The balancer's pull rod needs an end that hangs on a pin in the robot's lower arm. Measure from the pin's axis.

The pin is 40 mm in diameter and crosses a 56 mm wide gap. Two drawn cup needle bearings, 40 × 47 × 18, run on it, each sealed on one side. Grease comes out of the pin midway between them. On the side away from the rod, the arm's hub is 42 mm from the pin's axis.

The rod is 40 in diameter. Its shoulder stands 80 from the pin's axis, and beyond it is a 30 mm end threaded M24 × 2.

The pull reaches 19.5 kN, and the joint swings through about 180 degrees with the arm, in dust and splashes. Yearly need: 150.

A flat bar of C45, 50 thick, gives the whole shape: both faces are milled to leave 46, the outline is milled, then the piece is bored and tapped, and painted. It leaves 5 mm on each side in the gap.

The round end has a radius of about 38, and the eye clears the hub by 2.5 at the closest point of its swing. Round the 47 bearing seats that leaves 14.5 of wall, so the pull makes 19,500 / (2 × 14.5 × 46) = 15 MPa.

The bearings go in from both faces, 1 mm below them. Between them stays a shoulder 8 long with a 44 bore. It stops both cups and leaves a 2 mm ring round the pin, through which the grease reaches them. The seats are 0.03 under size to grip the thin cups.

The neck narrows to 46 and ends flat at 80, where the rod's shoulder bears. Its M24 × 2 thread is 34 deep, 4 more than the rod's end.

The model, in FreeCAD:

```python
"""Rod eye."""

import math
import FreeCAD as App
import Part
from FreeCAD import Vector

LEAD = 0.8
ROD_THREAD = (24, 2, 30)
EYE_R = 38
EYE_W = 46
EYE_NECK = 80
PIN_D = 40
CUP_SUNK = 1
DRILL_POINT = 0.3  # height of a 118 degree point, per mm of diameter

# A drawn cup needle bearing.
CUP_D = 47
CUP_LENGTH = 18
CUP_PRESS = 0.03

X, Z = Vector(1, 0, 0), Vector(0, 0, 1)


def outline(corners, z):
    """A face at height z through (x, y, corner radius)."""
    points, turns = [Vector(x, y, z) for x, y, r in corners], []
    for k, (p, c) in enumerate(zip(points, corners)):
        back = (points[k - 1] - p).normalize()
        on = (points[(k + 1) % len(points)] - p).normalize()
        r, half = c[2], back.getAngle(on) / 2
        middle = (back + on).normalize()
        turns.append((p + back * (r / math.tan(half)),
                      p + middle * (r / math.sin(half) - r),
                      p + on * (r / math.tan(half))))
    edges = []
    for turn, following in zip(turns, [*turns[1:], turns[0]]):
        edges.append(Part.Arc(*turn).toShape())
        edges.append(Part.LineSegment(turn[2], following[0]).toShape())
    return Part.Face(Part.Wire(edges))


# the shoulder between the two bearings: its bore, and how far under the faces it lies
EYE_LAND, EYE_IN = PIN_D + 4, CUP_SUNK + CUP_LENGTH

eye = outline([(-EYE_R, -EYE_R, EYE_R - 1), (16, -EYE_R, 40), (EYE_NECK, -EYE_W / 2, 3),
               (EYE_NECK, EYE_W / 2, 3), (16, EYE_R, 40), (-EYE_R, EYE_R, EYE_R - 1)],
              -EYE_W / 2).extrude(Z * EYE_W)

eye = eye.cut(Part.makeCylinder(EYE_LAND / 2, EYE_W + 2, Vector(0, 0, -EYE_W / 2 - 1)))

# the bearings' press seats, each with a lead-in
seat_r = (CUP_D - CUP_PRESS) / 2
for side in (1, -1):
    at, inward = Vector(0, 0, side * EYE_W / 2), Vector(0, 0, -side)
    eye = eye.cut(Part.makeCylinder(seat_r, EYE_IN, at, inward))
    eye = eye.cut(Part.makeCone(seat_r + LEAD, seat_r, LEAD, at, inward))

# the rod's thread, tapped to its depth, and its drill
thread_d, pitch, thread_depth = ROD_THREAD[0], ROD_THREAD[1], ROD_THREAD[2] + 4
drill_d = round(thread_d - pitch + 0.01, 1)
drill_depth = thread_depth + 2 * pitch
mouth = Vector(EYE_NECK, 0, 0)
eye = eye.cut(Part.makeCylinder(thread_d / 2, thread_depth, mouth, -X))
eye = eye.cut(Part.makeCylinder(drill_d / 2, drill_depth, mouth, -X))
eye = eye.cut(Part.makeCone(drill_d / 2, 0, DRILL_POINT * drill_d, mouth - X * drill_depth, -X))

result = eye.removeSplitter()
Part.show(result)
```
